The driver of a stand-on tow tractor leans against a hollow ABS back pad, and this part holds the pad's wall off the steel plate behind it. The pad's flat inner face and the plate's front face are parallel and 49.8 mm apart; the plate is 6 mm thick and has a 6.6 mm hole on the part's axis, for an M6 x 20 button screw from behind. No fixing may show on the pad's front. A driver thrown back can press on one block with 1,200 N, indoors, and 600 blocks are needed a year.

The block is a plain post, 49.8 mm long, that carries the push straight from pad to plate. It is turned from ABS rod, the same plastic as the pad, so the two can be cemented together and the pad's front stays unbroken.

A diameter of 40 mm gives about 1,250 mm² to glue. Under 1,200 N the stress is only about 1 MPa, so the size is set by the joint and not by the load.

The other end has an M6 thread 18 mm deep. The screw reaches 20 - 6 = 14 mm into it, more than two diameters, which suits a thread in plastic. A 1 mm chamfer breaks the edge at the plate. At 600 a year, rod and a lathe need no mould.

The model, in CadQuery:

```python
"""Pad block."""

import cadquery as cq

SHEET = 6
PITCH = {3: 0.5, 4: 0.7, 5: 0.8, 6: 1, 8: 1.25, 10: 1.5, 12: 1.75, 16: 2}
REAR_Y = 1490
PAD_Y = 1430
PAD_WALL = 4.2
BACK_Y = REAR_Y - SHEET


def tapped(body, d, depth):
    """A blind thread, with its tap drill three pitches deeper."""
    return (
        body.faces(">Z").workplane()
        .hole(d, depth)
        .faces(">Z").workplane()
        .hole(round(d - PITCH[d] + 0.01, 1), depth + 3 * PITCH[d])
    )


length = BACK_Y - PAD_Y - PAD_WALL
post = cq.Workplane("XY").circle(20).extrude(length).faces(">Z").edges().chamfer(1)
post = tapped(post, 6, 18)

result = post
```
